- The turning shell of an outrunner motor: carries magnets and propeller on two bearings.
- Datum: motor's foot, z along the axis.
- Bearings: two 6004 (42 outside, 12 wide), from z = 18 and 54. On half the motors thrust pulls away from the foot, and the bell must pass it to the lower one; on the others it pushes toward the foot, and the hub passes it to the upper one.
- Magnet ring: 145 outside, 28 high, from z = 20.5, bonded.
- Windings reach z = 53 and radius 65; a fixed rim ends at z = 13.
- Propeller hub: seat at z = 63, recess 52 across, four M5 at (±18, ±30).
- Fan ring: three M3 at radius 69, drawing air off the windings.
- Four M6 foot screws at radius 40 must be reached with the bell on.
- 386 N thrust, 30 N m, 2,200 rpm.
- 1,200 a year.

Everything that turns has to run true to the bearings, so the bell is one casting in A356, light and easily turned. Both bearings share one straight bore, cut in a single chucking with the top face and the hub's register. A lip under the lower bearing takes the propeller's pull.

The skirt is 148 mm across. The magnet ring sits in a turned seat with about 1.5 mm of aluminium round it. The web above the windings is 3.5 mm thick and clears them by 6.5 mm. Bosses under it give the M5 threads their 11 mm.

Four windows let the fan draw air through the coils. Four slots at 40 mm radius let a key reach the foot screws, so a complete motor can be taken off without opening it. With its magnets in, the bell is balanced to G 6.3 by drilling the top.

The model, in CadQuery:

```python
"""Bell."""

import math
import cadquery as cq

MOTOR_D = 148
FOOT_CIRCLE = 80
RING_D = 145
RING_Z = 20.5
RING_H = 28
BEARING_D = 42
BEARING_Z = (18, 54)
BELL_SKIRT, BELL_TOP, BELL_HUB_D = 14.5, 63, 52
HUB_SCREW = (18, 30)
COOL_SCREW_R = 69
PITCH = {3: 0.5, 4: 0.7, 5: 0.8, 6: 1, 8: 1.25, 10: 1.5, 12: 1.75}


def sin(a):
    return math.sin(math.radians(a))


def cos(a):
    return math.cos(math.radians(a))


def polar(r, a, centre=(0, 0)):
    return (centre[0] + r * cos(a), centre[1] + r * sin(a))


def pilot(d, depth):
    """Diameter and depth of the drill that goes before a tap."""
    return round(d - PITCH[d] + 0.01, 1), depth + 3 * PITCH[d]


def corners(u, v):
    return [(u, v), (-u, v), (-u, -v), (u, -v)]


def arc_slot(plane, r, start, span, width):
    """The outline of a round-ended slot along an arc about the origin."""
    end, mid, half = start + span, start + span / 2, width / 2
    return (
        plane.moveTo(*polar(r - half, start))
        .threePointArc(polar(r - half, mid), polar(r - half, end))
        .threePointArc(polar(half, end + 90, polar(r, end)), polar(r + half, end))
        .threePointArc(polar(r + half, mid), polar(r + half, start))
        .threePointArc(polar(half, start - 90, polar(r, start)), polar(r - half, start))
        .close()
    )


KEY_SLOT = (11, 17, 16)
RING_SEAT, RING_TOP, BELL_PILOT = RING_D + 0.1, RING_Z + RING_H, BELL_TOP + 2.5
COOL_SCREWS = [polar(COOL_SCREW_R, a) for a in (90, 210, 330)]
BELL_LIP, BEARING_SEAT = (37.5, BEARING_Z[0] - 2.5), BEARING_D - 0.01  # M7, with retaining compound, as the outer rings turn and the bell runs warm

r, hub, web = MOTOR_D / 2, BELL_HUB_D / 2, BELL_TOP - 3.5
bore, (lip, low) = BEARING_SEAT / 2, BELL_LIP

# One seat for both bearings, and the lip under them, from the top down.
part = (
    cq.Workplane("XZ")
    .moveTo(bore + 0.6, BELL_PILOT)
    .lineTo(bore, BELL_PILOT - 0.6)
    .lineTo(bore, BEARING_Z[0])
    .lineTo(lip / 2, BEARING_Z[0])
    .lineTo(lip / 2, low)
    .lineTo(hub - 2, low)
    .lineTo(hub - 2, web - 2)
    .tangentArcPoint((hub, web), relative=False)
    .lineTo(69.5, web)
    .tangentArcPoint((70.5, web - 1), relative=False)
    .lineTo(70.5, RING_TOP)
    .lineTo(RING_SEAT / 2, RING_TOP)
    .lineTo(RING_SEAT / 2, BELL_SKIRT)
    .lineTo(r, BELL_SKIRT)
    .lineTo(r, BELL_TOP)
    .lineTo(hub - 0.03, BELL_TOP)
    .lineTo(hub - 0.03, BELL_PILOT)
    .close()
    .revolve(360, (0, 0), (0, 1))
)

# screw bosses, those of the hub tied to it by ribs
under_web = cq.Workplane("XY", origin=(0, 0, web))
part = part.union(under_web.pushPoints(corners(*HUB_SCREW)).circle(5.5).extrude(-13))
for x, y in corners(*HUB_SCREW):
    rib = (
        cq.Workplane("XY")
        .box(10, 6, 13)
        .rotate((0, 0, 0), (0, 0, 1), math.degrees(math.atan2(y, x)))
        .translate((x * 0.81, y * 0.81, web - 6.5))
    )
    part = part.union(rib)
part = part.union(under_web.pushPoints(COOL_SCREWS).circle(3.8).extrude(-4))

# air windows, and under the hub the slots through which the motor is screwed on
window = (
    cq.Workplane("XY")
    .box(19, 38, 7, centered=(True, True, False))
    .edges("|Z")
    .fillet(8)
    .translate((54.5, 0, web - 1))
)
for a in (60, 120, 240, 300):
    part = part.cut(window.rotate((0, 0, 0), (0, 0, 1), a))
width, start, span = KEY_SLOT
for a in (start, 180 - start - span, 180 + start, -start - span):
    plane = cq.Workplane("XY", origin=(0, 0, web - 1))
    part = part.cut(arc_slot(plane, FOOT_CIRCLE / 2, a, span, width).extrude(7))

# tapped holes
part = (
    part.copyWorkplane(cq.Workplane("XY", origin=(0, 0, BELL_TOP)))
    .pushPoints(corners(*HUB_SCREW))
    .hole(5, 11)
    .pushPoints(corners(*HUB_SCREW))
    .hole(*pilot(5, 11))
    .pushPoints(COOL_SCREWS)
    .hole(3, 9)
)

result = part
```
